- Job: links two wrist joints of a robot arm. It holds one joint unit and bolts to the other's output disc.
- Datum: the open front face, z = 0, on the joint unit's axis.
- Joint unit: a 77.9 mm flange whose back seats at z = 18, then a 66 mm body. Six M3 x 20 screws on a 72 circle, the first 30° from the side outlet; a 3 mm dowel on that circle opposite the outlet.
- Side outlet: its axis crosses at 90° at z = 70. The disc there is 72.9 mm across and 8 thick, its outer face 54 from the joint axis, with eight radial M3 threads 4.3 in from that face; the two nearest the cap stand 4° off even pitch.
- A rubber band 9 wide covers those screws, flush at 85 mm.
- A cap meets the rear on a plane at z = 96 on the axis, rising 24° toward the outlet.
- Leads pass from outlet to cap.
- Load: 62 N m peak about the outlet's axis.
- Indoors, beside people. 400 a year.

Two hollow tubes that cross suit a casting with a core. At 400 a year a sand pattern in A356 is enough, and only the seats, the 67 mm bore behind the barrel's seat, the end faces, band groove and holes are machined. The joint unit's body has just 0.5 mm a side in that bore, which a sand core can't hold.

The barrel is 85 mm outside with 4 mm walls, and 3.5 mm round the 78 mm seat. Behind that seat it thickens to a ring with a 67 mm bore, from z = 18 to 30. That gives the six M3 threads 7.2 mm of depth.

The outlet ends in a 73 mm socket, 8 deep, with a 66 mm way for the leads behind it. Its wall is 5 mm under the band's groove. Each radial screw head sits in a 7 mm well, 2.4 mm from the bore, so the short shank is sheared and hardly bent. At peak torque each of the eight carries 62/(8 x 0.0365) = 212 N. Two of the holes stand 4° off the even pitch, so the link fits one way only.

The slanted rear face clears the outlet on one side and shortens the barrel on the other.

The part in build123d (millimetres):

```python
"""Wrist housing."""

from dataclasses import dataclass
from build123d import *

PITCH = {3: 0.5, 4: 0.7, 5: 0.8, 6: 1, 8: 1.25, 10: 1.5, 12: 1.75}  # ISO 261, coarse
TAP_DRILL = {3: 2.5, 4: 3.3, 5: 4.2, 6: 5, 8: 6.8, 10: 8.5, 12: 10.2}
CLEAR = {3: 3.4, 4: 4.5, 5: 5.5, 6: 6.6, 8: 9, 10: 11}  # ISO 273, medium
SUNK = 2.24
WELL, WELL_EDGE = {3: 7, 4: 9.2}, 0.8  # drill over an ISO 10642 head that lies deep, and the least metal beside it
RADIAL_SEAT = {3: 2.4, 4: 3.2}  # from a socket's bore to the top of its screws: the heads lie so deep that the shanks are sheared and not bent
TIGHT = 0.02
EDGE = 0.5  # lead-in chamfer
CLOCKING = 4  # degrees by which two of a link's radial screws stand off the even pitch
UP = (Align.CENTER, Align.CENTER, Align.MIN)
DOWN = (Align.CENTER, Align.CENTER, Align.MAX)
FLIP = Rot(180, 0, 0)


def half_section(points):
    """Half of a round piece's section, from (diameter, z) corners; a third number chamfers that corner."""
    corners, spots = [], [Vector(p[0] / 2, 0, p[1]) for p in points]
    for k, (point, spot) in enumerate(zip(points, spots)):
        if len(point) == 2:
            corners.append(spot)
        else:
            corners += [spot + (other - spot).normalized() * point[2] for other in (spots[k - 1], spots[(k + 1) % len(spots)])]
    return Face(Wire.make_polygon([c for k, c in enumerate(corners) if (c - corners[k - 1]).length > 1e-6]))


def ring_section(inner, outer, z0, z1, edge=0.0):
    return half_section([(*corner, edge) if edge and corner[0] else corner for corner in ((inner, z0), (outer, z0), (outer, z1), (inner, z1))])


def bolt_circle(diameter, count, z, start=0.0, facing=1):
    """Places round a circle; their z points out of the face that they stand on."""
    return [Rot(0, 0, start + k * 360 / count) * Pos(diameter / 2, 0, z) * (Location() if facing > 0 else FLIP) for k in range(count)]


def round_about(diameter, count, z):
    """Places round a cylinder's skin, facing outward. The two next to x stand wider apart, so that the pattern fits in one way only."""
    shifts = [CLOCKING, *[0] * (count - 2), -CLOCKING]
    return [Rot(0, 0, (k + 0.5) * 360 / count + shift) * Pos(diameter / 2, 0, z) * Rot(0, 90, 0) for k, shift in enumerate(shifts)]


def drill(places, diameter, depth):
    with Locations(*places):
        Cylinder(diameter / 2, depth, align=DOWN, mode=Mode.SUBTRACT)


def tap(places, thread, depth):
    """Blind thread, drilled two and a half pitches deeper."""
    drill(places, thread, depth)
    drill(places, TAP_DRILL[thread], depth + 2.5 * PITCH[thread])


def socket_holes(places, thread, wall):
    """Radial holes through a socket's wall, each countersunk at the foot of a well; the places are those of the screws' heads."""
    head, hole, well, seat = SUNK * thread, CLEAR[thread], WELL[thread], RADIAL_SEAT[thread]
    outside, inside = wall - seat + 1, -seat - 1
    with BuildPart(mode=Mode.PRIVATE) as cutter:
        revolve(half_section([(0, outside), (well, outside), (well, (well - head) / 2), (hole, (hole - head) / 2), (hole, inside), (0, inside)]), Axis.Z)
    with Locations(*places):
        add(cutter.part, mode=Mode.SUBTRACT)


def lead_in(places, diameter, size=EDGE):
    """Chamfer at the mouth of a bore."""
    with Locations(*places):
        Cone(diameter / 2 - size, diameter / 2 + size, 2 * size, align=DOWN, mode=Mode.SUBTRACT)


def frame(origin, z, x):
    return Plane(origin=origin, x_dir=x, z_dir=z).location


SEAM = 1  # gap between two links
BAND_T = 1
WRIST_STUB = 54
BOARD_T = 1.6
SHAFT_BEARING_W = 7
TUBE_BEARING_W = 4
SEAL_W = 4
SEAL_WEB = 1
SHIM_T, END_PLAY = 0.45, 0.05  # the motor shaft lies between two shoulders; the shim is picked to leave this play
TUBE_BOND, DOWEL_SEAT = 0.03, 6  # gap for adhesive at the cable tube's seats; depth of a joint dowel's blind hole
ENCODER_T = 2
ENCODER_GAP = 0.7
ENCODER_ROOM = 6
STANDOFF_H = 8
RACE_PROUD = 0.15  # the output bearing's rings stand over their seats, so that the screws clamp them
LINER_T = 0.5
SENSOR_SPIGOT = 2


@dataclass(frozen=True)
class JointSize:
    """One size of joint. z = 0 is the housing's face at the seam, +z runs toward the cap and +x toward the stub.
    A screw set is (thread, length, count, circle)."""

    number: int  # of the strain wave set
    ratio: int
    rated: float  # N m at the output
    peak: float
    speed: float  # degrees a second
    barrel: float
    wall: float
    stub_z: float
    cap: tuple  # seam height on the axis, seam slope, top height, top slope, edge radius
    band: float
    socket: float
    disc: float  # thickness of the output flange
    boss: float  # the torque sensor's flange, on which the output seal runs
    neck: tuple  # the torque sensor's measuring tube: outside, wall, and the height at which it ends
    radial_screws: tuple
    seat: float  # bore of the housing that takes the cartridge's flange
    cartridge: float
    clamp: float  # thickness of the clamp ring
    clamp_screws: tuple
    disc_screws: tuple
    cup_screws: tuple
    spline_screws: tuple
    dowel: tuple  # one clocks the cartridge in its casting, one the output flange on the torque sensor
    output_seal: float  # its outside
    output_bearing: tuple  # bore, outside, width, static kN, grams
    spline: tuple  # outside, width, pitch diameter, cup length, boss, boss bore, grams
    tube: tuple  # its turned seats, bore, outside as drawn
    hub_bore: float  # of the brake hub, nominal: the outside of the cable tube's bearing
    shaft_bearing: tuple  # bore, outside, seal outside, grams
    shaft_end: float  # seat of the wave generator
    shaft_fit: float  # its interference, and the brake hub's: twice the tolerances of a ground seat and an H6 bore
    v_ring: tuple  # outside, fitted width
    motor: tuple  # outside, stack, length, stator bore, rotor bore, bare rim, N m, grams
    can: float  # outside of the motor housing
    lead_slot: float  # width of the way for the motor's leads
    brake: tuple  # outside, height, N m, grams
    encoder: float  # outside of its rings
    standoff_circle: float
    board: str

    @property
    def bearing_back(self):
        return self.clamp + self.output_bearing[2]

    @property
    def flange_back(self):
        return round(self.clamp_screws[1] - 0.8 * self.clamp_screws[0] + 0.2)

    @property
    def cup_z(self):
        return self.bearing_back + (4 if self.number > 17 else 3)

    @property
    def spline_z(self):
        return self.cup_z + self.spline[3]

    @property
    def motor_face(self):
        return self.spline_z + self.spline[1]

    @property
    def front_bearing(self):
        return self.motor_face + 3 + SEAL_W + SEAL_WEB

    @property
    def end_winding(self):
        return (self.motor[2] - self.motor[1]) / 2

    @property
    def stack_z(self):
        return self.front_bearing + SHAFT_BEARING_W + 1 + self.end_winding

    @property
    def winding_back(self):
        return self.stack_z + self.motor[1] + self.end_winding

    @property
    def rear_bearing(self):
        return self.stack_z + self.motor[1] + 3

    @property
    def brake_z(self):
        return self.rear_bearing + SHAFT_BEARING_W + SHIM_T + END_PLAY + 2

    @property
    def brake_top(self):
        return self.brake_z + self.brake[1]

    @property
    def encoder_z(self):
        return self.brake_top + ENCODER_GAP

    @property
    def tube_bearing_z(self):
        return self.encoder_z + ENCODER_T - TUBE_BEARING_W

    @property
    def shaft_back(self):
        return self.tube_bearing_z - EDGE

    @property
    def nut_z(self):
        return self.encoder_z + 2 * ENCODER_T + ENCODER_GAP

    @property
    def hub_seat(self):
        """The brake hub's bore as ground: the shaft's rear end is pressed into it, and the tube's bearing bonded."""
        return self.hub_bore + TUBE_BOND

    @property
    def board_z(self):
        return self.brake_top + ENCODER_ROOM

    @property
    def plate_z(self):
        return self.board_z + BOARD_T + STANDOFF_H

    @property
    def tube_end(self):
        return self.board_z + BOARD_T + 1

    @property
    def rollers(self):
        """Circle of the output bearing's rollers."""
        return sum(self.output_bearing[:2]) / 2 - 0.5

    @property
    def hub_face(self):
        return self.clamp + SENSOR_SPIGOT + RACE_PROUD

    @property
    def neck_bore(self):
        return self.neck[0] - 2 * self.neck[1]

    @property
    def gauge_z(self):
        return (self.clamp + SENSOR_SPIGOT + self.neck[2]) / 2

    @property
    def flange_face(self):
        return -SEAM - self.disc

    @property
    def link_bore(self):
        """Of the driven link, behind its socket."""
        return self.socket - 7

    @property
    def cup_floor(self):
        return self.cup_z + round(0.084 * self.spline[2], 1)

    @property
    def spline_flange(self):
        """Front of the flange into which the circular spline is screwed."""
        return self.motor_face - self.spline_screws[1]

    @property
    def lined(self):
        """Bore of the cable tube's liner."""
        return self.tube[1] - 2 * LINER_T

    @property
    def throat(self):
        return self.cartridge + 1

    @property
    def ring_back(self):
        return self.flange_back + 3 * self.clamp_screws[0] + 3

    @property
    def groove(self):
        return self.barrel - 2 * BAND_T

    @property
    def screw_line(self):
        """From a socket's end to its radial screws."""
        return max(self.disc / 2, WELL[self.radial_screws[0]] / 2 + WELL_EDGE)


SIZE_32 = JointSize(
    32, 160, 280, 380, 120, barrel=150, wall=5, stub_z=89, cap=(149, 15, 173, 15, 12), band=11.5, socket=132, disc=11, boss=94, neck=(56, 2.1, 16),
    radial_screws=(4, 12, 12), seat=140, cartridge=120, clamp=7, clamp_screws=(4, 30, 12, 131), disc_screws=(6, 25, 8, 68),
    cup_screws=(8, 20, 8, 42), spline_screws=(5, 25, 12, 100), dowel=(4, 12), output_seal=108, output_bearing=(80, 120, 16, 42.1, 700),
    spline=(110, 14, 81.3, 24, 56, 28, 890), tube=(25, 22, 26), hub_bore=32, shaft_bearing=(40, 52, 47, 33), shaft_end=36, shaft_fit=0.055, v_ring=(33, 6),
    motor=(85, 23, 34, 63, 51, 2.2, 2.4, 652), can=102, lead_slot=10, brake=(86, 14, 2.5, 430), encoder=44, standoff_circle=94, board="large")
SIZE_17 = JointSize(
    17, 120, 43, 62, 180, barrel=85, wall=4, stub_z=70, cap=(96, 24, 129, 0, 7), band=9, socket=73, disc=8, boss=49, neck=(29, 1.2, 12.5),
    radial_screws=(3, 10, 8), seat=78, cartridge=66, clamp=5.5, clamp_screws=(3, 20, 6, 72), disc_screws=(3, 20, 8, 35),
    cup_screws=(4, 12, 8, 22), spline_screws=(3, 12, 8, 54), dowel=(3, 10), output_seal=60, output_bearing=(40, 65, 10, 10.6, 160),
    spline=(60, 6.5, 43.2, 21.5, 30, 14, 150), tube=(12, 10, 13), hub_bore=18, shaft_bearing=(20, 32, 26, 18), shaft_end=18, shaft_fit=0.04, v_ring=(18, 4.5),
    motor=(50, 16, 24, 35, 26, 1.6, 0.48, 180), can=65, lead_slot=5, brake=(50, 11, 0.5, 110), encoder=26, standoff_circle=58, board="small")


def along_stub(z, x=0):
    """A place on a housing's stub axis; its z runs out along the stub."""
    return frame((x, 0, z), (1, 0, 0), (0, 0, 1))


def slanted(height, slope):
    """A plane across the barrel that rises toward the stub."""
    return Plane(Pos(0, 0, height) * Rot(0, -slope, 0))


def socket_screws(j, end=0.0):
    """Radial screws of a socket whose end face lies at z = end and looks along +z."""
    return round_about(j.socket + 2 * RADIAL_SEAT[j.radial_screws[0]], j.radial_screws[2], end - j.screw_line)


def cut_socket(j, at):
    """Bore, band groove and radial holes for the output flange or spigot of size j; at is the middle of the end face."""
    revolve(at * half_section([(0, 0), (j.socket + 2 * EDGE, 0), (j.socket, -EDGE), (j.socket, -j.disc), (0, -j.disc)]), Axis(at), mode=Mode.SUBTRACT)
    revolve(at * ring_section(j.groove, j.barrel + 4, -j.band, 0), Axis(at), mode=Mode.SUBTRACT)
    socket_holes([at * place for place in socket_screws(j)], j.radial_screws[0], (j.groove - j.socket) / 2)


def housing_skin(j, stub, at, blend):
    """Barrel and stub, blended, before any face is cut; stub is a half section along the z of at."""
    with BuildPart() as skin:
        Cylinder(j.barrel / 2, j.cap[2] + 30, align=UP)
        revolve(at * stub, Axis(at))
        fillet([e for e in skin.edges() if e.geom_type == GeomType.BSPLINE and e.center().X < j.barrel / 2 + 1], blend)
    return skin.part


def barrel_room(j, stock=0.0, past=0.0):
    """Half section of the barrel's hollow; with stock, as it is cast."""
    inside = j.barrel - 2 * j.wall
    return half_section([(0, -past), (j.seat - 2 * stock, -past), (j.seat - 2 * stock, j.flange_back - stock), (j.throat - 2 * stock, j.flange_back - stock),
                         (j.throat - 2 * stock, j.ring_back - stock), (inside, j.ring_back + (inside - j.throat) / 2), (inside, j.cap[2] + 30 + past), (0, j.cap[2] + 30 + past)])


def stub_room(j, section, at):
    """The stub's hollow, which stops short of the barrel's bolt ring."""
    with BuildPart() as room:
        revolve(at * section, Axis(at))
        Cylinder(j.barrel / 2, j.ring_back + 4, align=UP, mode=Mode.SUBTRACT)
    return room.part


def clamp_places(j, z):
    return bolt_circle(j.clamp_screws[3], j.clamp_screws[2], z, 180 / j.clamp_screws[2], -1)


def seat_dowel(j, z):
    return bolt_circle(j.clamp_screws[3], 1, z, 180, -1)


def finish_barrel(j):
    """Cap face, and the cartridge's seat with its threads and dowel hole."""
    with Locations(slanted(*j.cap[:2]).location):
        Box(2 * j.barrel, 2 * j.barrel, j.barrel, align=UP, mode=Mode.SUBTRACT)
    revolve(barrel_room(j), Axis.Z, mode=Mode.SUBTRACT)
    lead_in([FLIP], j.seat)
    tap(clamp_places(j, j.flange_back), j.clamp_screws[0], 2.4 * j.clamp_screws[0])
    drill(seat_dowel(j, j.flange_back), j.dowel[0] - TIGHT, DOWEL_SEAT)


def tee_sections(j, end, past=0.0):
    """Outside and hollow of the short stub that takes the next joint."""
    root, neck = j.barrel * 0.92, j.link_bore
    outside = half_section([(0, 0), (root, 0), (j.barrel, end - j.disc), (j.barrel, end), (0, end)])
    wide = root - 2 * j.wall
    hollow = half_section([(0, 0), (wide, 0), (wide + 4, end - j.disc - 3 - j.wall), (neck, end - j.disc - 3), (neck, end + past), (0, end + past)])
    return outside, hollow


def tee_skin(j, end):
    return housing_skin(j, tee_sections(j, end)[0], along_stub(j.stub_z), 10 if j is SIZE_32 else 3)


j = SIZE_17
end = WRIST_STUB

with BuildPart() as housing:
    add(tee_skin(j, end))
    add(stub_room(j, tee_sections(j, end)[1], along_stub(j.stub_z)), mode=Mode.SUBTRACT)
    finish_barrel(j)
    cut_socket(j, along_stub(j.stub_z, end))

result = housing.part
```
